On the rear of an outdoor robot a hatch is held shut by two turning pawls, whose spindles pass through the wall above it. The hatch's outer face stands 10.5 mm behind that wall, so each pawl needs something to turn on at the same level. Take the 8 mm spindle's axis as datum. The wall has two M3 threaded inserts 8 mm below it and 17 mm to either side. The hatch's upper edge lies 16 mm below. The pawl sweeps a flat circle of 28 mm radius over the new face and pulls the hatch in with 17 N. Rain runs down the wall. The yearly need is 80.

At 80 a year and a load of 17 N, a printed PA12 spacer is enough, and it needs no tooling. It is a plain block 10.5 mm thick, so its face lies level with the hatch and the pawl slides from one to the other without a step.

It measures 46 mm across and 28 mm high. That covers both inserts with 4 mm to spare at the sides, and leaves 2 mm above the hatch's edge. Corners have a 4 mm radius.

The screws sit 19 mm from the spindle, well inside the pawl's sweep. Their heads therefore go into counterbores 6.2 mm wide and 3.3 mm deep, 0.3 mm deeper than an M3 cap head. The spindle's hole is 8.4 mm, so it turns freely after painting. Paint also seals the porous surface against rain. The block is bedded in sealant on the wall, clear of the spindle's hole, so that rain running down can't creep behind it and in through that hole.

CAD program (FreeCAD, mm):

```python
"""Latch block. The origin lies on the spindle's axis, on the wall's outer face; x points down, z out of the wall."""

import FreeCAD as App
import Part
from FreeCAD import Vector

PANEL = 3
HULL_REAR = -326
HATCH_GAP = 3.5
HATCH_IN = HULL_REAR - HATCH_GAP
HATCH_OUT = HATCH_IN - PANEL
LATCH_BLOCK = (46, 28)
BLOCK_HOLES = 34
BLOCK_SCREW_DROP = 8
SPINDLE_D = 8
HOUSING_X = (-322, -212)
FACE = HOUSING_X[0]
CLEAR = {3: 3.4, 4: 4.5, 5: 5.5, 6: 6.6, 8: 9, 10: 11}
CAP_HEADS = {3: (5.5, 3), 4: (7, 4), 5: (8.5, 5), 6: (10, 6), 8: (13, 8)}


def span(centre, size):
    return (centre - size / 2, centre + size / 2)


BLOCK_T = FACE - HATCH_OUT
BLOCK_INSERTS = [Vector(BLOCK_SCREW_DROP, y, 0) for y in span(0, BLOCK_HOLES)]


def flat(size, thickness, corner):
    length, width = size
    box = Part.makeBox(length, width, thickness, Vector(-length / 2, -width / 2, 0))
    uprights = [e for e in box.Edges if e.BoundBox.ZLength > thickness / 2]
    return box.makeFillet(corner, uprights)


stand = flat(LATCH_BLOCK[::-1], BLOCK_T, 4)
holes = [Part.makeCylinder(SPINDLE_D / 2 + 0.2, BLOCK_T + 2, Vector(0, 0, -1))]
head_depth = CAP_HEADS[3][1] + 0.3
for p in BLOCK_INSERTS:
    holes.append(Part.makeCylinder(CLEAR[3] / 2, BLOCK_T + 2, p + Vector(0, 0, -1)))
    holes.append(Part.makeCylinder(3.1, head_depth + 1, p + Vector(0, 0, BLOCK_T - head_depth)))
for hole in holes:
    stand = stand.cut(hole)

result = stand.removeSplitter()
Part.show(result)
```
